A penguin-like desk robot has a fixed wing on its right flank. It is there for looks, and also to cover three slots and a mould line that runs up the middle of the flank.

Datum: swivel axis at table level, x outward, y back, z up, mm.
- Half width of the flank: 77 at z 34, 65 at z 53, 58 at z 65, 53.5 at z 76, 54 at z 89, 57.5 at z 102, 60.7 at z 117. Wall 2.8.
- Slots at y 1: 3.6 wide at x 68.3, z 46.0 and at x 52.9, z 74.1; 2.6 wide at x 55.2, z 68.6 for an ST2.2 × 6.5 screw from inside, whose head seats square to the slant at x 54.3, z 68.2. All three accept parts that slant upward by 25°.
- The wing may reach no further than x 92.
- Someone may lift the 1 kg robot by the wing's edge.
- 20,000 a year, with no fastener in sight.

I make the wing a thick pad that follows the flank, about 83 mm long and 50 mm wide, with a bevelled crown. It ends near x 82. The back is cut to the flank's own shape with a 0.05 mm gap, so it sits without a visible joint.

Solid, it would sink and warp, so it is an ABS moulding hollowed from the back to a 1.6 mm wall, which thins to about 1.35 mm under the bevels. Everything draws along the 25° slant, and the outline tapers by 2°.

Two 3.3 mm pegs enter the wide slots and stop it turning; they have 1.3 mm cores to keep sink marks off the crown. One boss between them takes the screw.

If 10 N pulls at the back edge, the wing pries about the front edge, 49.5 mm away and only 18.5 mm from the screw. The screw then carries about 27 N, about 1 MPa of shear on roughly 3.7 mm of thread. A pull at the upper or lower end gives less, about 20 N.

The model, in build123d:

```python
"""Right fin (the wing), in its own axes: x to the back, y up the flank, z outward along the 25 degree slant.

Its origin lies at x 60, y 1, z 62 from the brief's datum; SKIN and FACE are given from that datum.
"""

import math
from functools import cache
from build123d import *

def sin(degrees):
    return math.sin(math.radians(degrees))


def cos(degrees):
    return math.cos(math.radians(degrees))


def tan(degrees):
    return math.tan(math.radians(degrees))


DRAFT = 1
SMALL_BOSS = 4.6
SMALL_PILOT = 1.75
SMALL_SCREW_L = 6.5
HEM_R = 80
HEM_Z = 25
LEAN, FACE_Y, FACE_Z = 35, -5, 156
RIM_A, RIM_B, EGG = 65, 85, 0.055  # the face is an egg, narrower toward the brow
FACE = Plane((0, FACE_Y, FACE_Z), (1, 0, 0), (0, -cos(LEAN), sin(LEAN)))
CHIN, BROW = (FACE.from_local_coords((0, v)) for v in (-RIM_B, RIM_B))
SKIN = [  # hoops that fan from the hem to the face: front y, z; back y, z; half width
    (-HEM_R, HEM_Z, HEM_R, HEM_Z, HEM_R),
    (-77, 34, 77, 34, 77),
    (-72, 43, 72, 43, 72),
    (-65.5, 53, 65.5, 54, 65),
    (-59, 63, 59, 67, 58),
    (-54, 71, 56, 82, 53.5),
    (-51.5, 76.5, 58, 101, 54),
    (-51, 79.5, 65, 125, 57.5),
    (-51.2, 81.5, 73, 152, 60.7),
    (-51.7, 83, 75, 179, 62.8),
    (-52.4, 84.3, 68, 200.5, 64.1),
    (-53.1, 85.4, 56.5, 215, 64.7),
    (CHIN.Y, CHIN.Z, BROW.Y, BROW.Z, RIM_A),
]
WIDEST_Y = 1
FIN_RISE = 25
FIN = Plane((60, WIDEST_Y, 62), (0, 1, 0), (cos(FIN_RISE), 0, sin(FIN_RISE)))
FIN_EDGE = [(-2, -33), (-6, -21), (-11.5, -8), (-16.5, 4), (-18.5, 13), (-16.5, 24), (-12, 35), (-6, 44), (4, 50),
            (15, 44), (24, 33), (30, 19), (31, 5), (28, -11), (22, -23), (13, -33)]
FIN_ROWS = [  # y; the crown from x, z to x, z; fall of the bevel in front of it
    (-40, 7, 10.5, 11, 10.5, 5),
    (-30, 4, 9.5, 15, 9.5, 5.5),
    (-20, 1, 8, 20, 8.2, 6.5),
    (-10, -2.5, 6.2, 24, 7.2, 7.5),
    (0, -6.5, 5, 26, 6.7, 8.5),
    (10, -9, 5.2, 26.5, 7, 9.5),
    (20, -8.5, 8.4, 25, 9.5, 9),
    (30, -5.5, 14.2, 21, 14.4, 7),
    (40, -2, 20.6, 15, 20.6, 4.5),
    (50, 1.5, 27.2, 9, 27.2, 3),
    (60, 4, 34, 6, 34, 2.5),
]
FIN_BEVEL, FIN_BACK_FALL = 15, 10
FIN_WALL, FIN_DRAFT, FIN_GAP = 1.6, 2, 0.05
FIN_SCREW_Y, FIN_SEAT_Z, FIN_PEGS, PEG_D = 8, -2.6, (-18, 14), 3.4
BOTTOM = (Align.CENTER, Align.CENTER, Align.MIN)


def posts(places, root, tip, d, draft=DRAFT / 2, mode=Mode.ADD, on=Plane.XY):
    """Round bosses (or cored holes) from z = root to z = tip, d across at the tip and drafted toward the root."""
    height, radii = abs(tip - root), (d / 2 + abs(tip - root) * tan(draft), d / 2)
    with Locations([on.location * Pos(x, y, min(root, tip)) for x, y in places]):
        if draft:
            Cone(*(radii if tip > root else radii[::-1]), height, align=BOTTOM, mode=mode)
        else:
            Cylinder(d / 2, height, align=BOTTOM, mode=mode)


def egg(angle, share=1.0):
    """How much of an ellipse's width is left at this angle from the brow."""
    return 1 - share * EGG * cos(angle) * (1 + cos(angle)) / 2


def ring_face(points):
    return Face(Wire([Edge.make_spline(points, periodic=True, parameters=list(range(len(points) + 1)))]))


def hoop(k, inset):
    """Row k of the skin, an ellipse that turns into the face's egg above the waist, drawn in so far that the wall to the outside is inset thick."""
    rows = [(Vector(0, r[0], r[1]), Vector(0, r[2], r[3]), r[4]) for r in SKIN]
    (front, back, half), before, after = rows[k], rows[max(k - 1, 0)], rows[min(k + 1, len(rows) - 1)]
    along = (back - front).normalized()
    up, runs = Vector(1, 0, 0).cross(along), [after[i] - before[i] for i in (0, 1)]
    front, back = (p + along * (way * inset / run.normalized().dot(up)) for p, way, run in zip((front, back), (1, -1), runs))
    half -= inset * math.hypot(1, (after[2] - before[2]) / ((runs[0] + runs[1]) / 2).dot(up))
    centre, across = (front + back) / 2, Vector(-half, 0, 0)
    share = max(0, 2 * k / (len(rows) - 1) - 1)
    return ring_face([centre + (back - centre) * cos(a) + across * (sin(a) * egg(a, share)) for a in range(0, 360, 15)])


@cache
def skin(inset=0.0):
    """Body and head as one solid."""
    with BuildPart() as form:
        loft([hoop(k, inset) for k in range(len(SKIN))])
    return form.part


@cache
def fin_form(inset=0.0):
    """The right fin before the body is cut from it, drawn in by inset: a bevelled crown within a drafted outline."""
    sections, outlines = [], []
    for k, (y, x0, z0, x1, z1, fall) in enumerate(FIN_ROWS):
        before, after = FIN_ROWS[max(k - 1, 0)], FIN_ROWS[min(k + 1, len(FIN_ROWS) - 1)]
        drop = inset * math.hypot(1, (after[2] - before[2]) / (after[0] - before[0]))
        top = [(x0 - FIN_BEVEL, z0 - fall), (x0, z0), (x1, z1), (x1 + FIN_BEVEL, z1 - FIN_BACK_FALL)]
        sections.append(Face(Wire.make_polygon([*((x, y, z - drop) for x, z in top), (x1 + FIN_BEVEL, y, -20), (x0 - FIN_BEVEL, y, -20)])))
    for z in (-14, 34):
        shrink, points = inset + (z - 4) * tan(FIN_DRAFT), [Vector(x, y, z) for x, y in FIN_EDGE]
        ring = zip(points[-1:] + points[:-1], points, points[1:] + points[:1])
        points = [p + (b - a).normalized().cross(Vector(0, 0, 1)) * shrink for a, p, b in ring]
        edge = Edge.make_spline(points, parameters=list(range(len(points))))
        outlines.append(Face(Wire([edge, Edge.make_line(points[-1], points[0])])))
    with BuildPart() as form:
        loft(sections)
        loft(outlines, ruled=True, mode=Mode.INTERSECT)
    return form.part


@cache
def fin_root():
    """What is taken from the fin: the body's flank and the fin's hollow, less a screw boss and two pegs"""
    with BuildPart() as hollow:
        add(fin_form(FIN_WALL))
        posts([(0, FIN_SCREW_Y)], 10, -3, SMALL_BOSS, mode=Mode.SUBTRACT)
    with BuildPart() as root:
        add(FIN.to_local_coords(skin(-FIN_GAP)))
        add(hollow.part)
        for y, tip, floor in zip(FIN_PEGS, (-1.5, -3), (5.7, 4.8)):
            posts([(0, y)], 12, tip, PEG_D - 0.1, mode=Mode.SUBTRACT)
            posts([(0, y)], tip, floor, 1.3, 0)
        posts([(0, FIN_SCREW_Y)], -1, FIN_SEAT_Z + SMALL_SCREW_L + 0.5, SMALL_PILOT, 0)
    return root.part


with BuildPart() as fin:
    add(fin_form())
    add(fin_root(), mode=Mode.SUBTRACT)

result = fin.part
```
